The housing of a two-finger robot gripper. Datum: tool axis on the lower face; z up, in mm.

1. Two racks, 64 x 16 x 7.9, slide 6 along x in the lower face. Their toothed sides lie 8 from the axis, on opposite sides of a 20 mm pinion, 7 wide. The one on the +y side spans x −30 to 34 when shut and opens toward +x; the other is its half turn. The housing stops them.
2. Motor above the pinion: 28 across, 12 mm pilot, M3 at y ±19.
3. Camera looking along +x at y 12, z 33: 30 mm head, M16 stud.
4. Terminal block on the −y side: 16 mm boss at x −24, z 25.
5. A lid closes the top at z 59; a plate closes the bottom.
6. Each finger pushes with 72 N.
7. Room: 120 x 100. Low mass.
8. 100 a year.

Racks, pinion and motor must agree within hundredths, so one block holds them all. I mill it from 6061 in four set-ups and hard anodise it, because the steel racks run directly on its walls.

The ways are 8 mm deep and 16.1 mm wide, which gives each rack 0.05 mm per side. They are 70 mm long for a 64 mm rack, so their ends are the stops after 6 mm. Between ways and motor room a 6 mm web remains, with a 12.1 mm hole for the motor's pilot.

Above it the block is hollowed 45 mm deep, down to 4 mm outer walls. Solid corners are left for the lid's M4 threads. Most of the +x end is cut away above the racks to make room for the camera's head; its stud goes through a 5 mm wall.

The outline is 106 x 92 mm. A 5 mm port in the side lets grease into one way without opening the gripper. It is threaded M5, and a 10 mm screw closes it.

The model, in FreeCAD:

```python
"""Gripper body. z = 0 is the face of the robot's tool flange, 115 above the body's lower face."""

import math

import FreeCAD as App
import Part
from FreeCAD import Vector

ADAPTER_H = 40
BAR_T = 8
LID_T = 8
BODY_H = 59
TOOL_X = (-50, 56)
TOOL_HALF = 46
TOOL_CHAMFER = 16
LID_Z = -ADAPTER_H - BAR_T
BODY_Z = LID_Z - LID_T
RACK_Z = BODY_Z - BODY_H
NOTCH_X, NOTCH_Y, TOOL_FLOOR = 26, -26, RACK_Z + 14
LID_SCREWS = ((-43, -39), (-43, 39), (36, -37), (21, 39))
GUARD_SCREWS = ((-39, -35), (-39, 35), (36, -33), (36, 33))
PINION_TEETH = 18
MODULE = 1
RACK_X = (-30, 34)
RACK_W = 16
RACK_T = 7.9
STROKE = 6
TERMINAL_AT = (-30, -93)
CAMERA_AT = (12, -82)
PITCH = {3: 0.5, 4: 0.7, 5: 0.8, 6: 1, 8: 1.25, 10: 1.5}

UP = Vector(0, 0, 1)
DOWN = Vector(0, 0, -1)


def outline(*corners, z=0.0):
    """A level face through corners (x, y) or (x, y, radius), counterclockwise."""
    plain = [Vector(c[0], c[1], z) for c in corners]
    ends, arcs = [], []
    for k, corner in enumerate(corners):
        p = plain[k]
        if len(corner) < 3:
            ends.append((p, p))
            arcs.append(None)
            continue
        radius = corner[2]
        back = (plain[k - 1] - p).normalize()
        ahead = (plain[(k + 1) % len(plain)] - p).normalize()
        half = back.getAngle(ahead) / 2
        reach = radius / math.tan(half)
        start, end = p + back * reach, p + ahead * reach
        middle = p + (back + ahead).normalize() * (radius / math.sin(half) - radius)
        ends.append((start, end))
        arcs.append(Part.Arc(start, middle, end).toShape())
    edges = []
    for k, arc in enumerate(arcs):
        if arc:
            edges.append(arc)
        edges.append(Part.LineSegment(ends[k][1], ends[(k + 1) % len(ends)][0]).toShape())
    return Part.Face(Part.Wire(edges))


def on(points, z=0.0):
    """Places on a level face."""
    return [Vector(x, y, z) for x, y in points]


def drill(body, places, way, diameter, depth):
    """Round holes that start at places and run along way."""
    return body.cut([Part.makeCylinder(diameter / 2, depth, place, way) for place in places])


def tap(body, places, way, size, depth):
    """Blind threads, each with its core hole running on."""
    core, end = round(size - PITCH[size] + 0.01, 1), depth + 1.6 * PITCH[size]
    tools = []
    for place in places:
        thread = Part.makeCylinder(size / 2, depth, place, way)
        hole = Part.makeCylinder(core / 2, end - depth, place + way * depth, way)
        tip = Part.makeCone(core / 2, 0, 0.3 * core, place + way * end, way)
        tools.append(thread.fuse([hole, tip]))
    return body.cut(tools)


def tool_outline(z):
    (x0, x1), y, c = TOOL_X, TOOL_HALF, TOOL_CHAMFER
    return outline((x0, -y, 2), (x1 - c, -y), (x1, c - y), (x1, y - c), (x1 - c, y), (x0, y, 2), z=z)


def motor_room(z):
    return outline((-46, -32, 5.5), (-36, -32, 3), (-36, -42, 5.5), (21, -42, 5.5), (21, 32, 5.5), (11, 32, 3), (11, 42, 5.5), (-36, 42, 5.5), (-36, 32, 3), (-46, 32, 5.5), z=z)


def camera_notch(z):
    return outline((NOTCH_X, NOTCH_Y, 6), (70, NOTCH_Y), (70, 60), (NOTCH_X, 60), z=z)


def rack_ways(z):
    """A way for each rack, and the pinion's room between them."""
    near = MODULE * (PINION_TEETH / 2 - 1) - 0.05
    far = MODULE * (PINION_TEETH / 2 - 1) + RACK_W + 0.05
    x0, x1 = RACK_X[0], RACK_X[1] + STROKE
    half = ((11.5, near), (x1, near, 2.2), (x1, far, 2.2), (x0, far, 2.2), (x0, near, 2.2), (-11.5, near))
    return outline(*half, *[(-c[0], -c[1], *c[2:]) for c in half], z=z)


TERMINAL = Vector(TERMINAL_AT[0] + 6, -TOOL_HALF, TERMINAL_AT[1] + 3)
GREASE_PORT = Vector(2, -TOOL_HALF, RACK_Z + 5)
CAMERA = Vector(NOTCH_X, *CAMERA_AT)


def make_gripper_body():
    body = tool_outline(RACK_Z).extrude(UP * BODY_H)
    body = body.cut([face.extrude(UP * BODY_H) for face in (motor_room(TOOL_FLOOR), camera_notch(TOOL_FLOOR))])
    body = body.cut(rack_ways(RACK_Z).extrude(UP * (RACK_T + 0.1)))
    body = drill(body, on([(0, 0)], TOOL_FLOOR), DOWN, 12.1, 7)
    body = drill(body, on([(0, -19), (0, 19)], TOOL_FLOOR), DOWN, 3, 7)
    body = tap(body, on(LID_SCREWS, BODY_Z), DOWN, 4, 10)
    body = tap(body, on(GUARD_SCREWS, RACK_Z), UP, 4, 10)
    body = drill(body, [TERMINAL], Vector(0, 1, 0), 16, 6)
    body = drill(body, [CAMERA], Vector(-1, 0, 0), 16, 6)
    body = drill(body, [GREASE_PORT], Vector(0, 1, 0), 5, 23)
    return body


result = make_gripper_body()
Part.show(result)
```
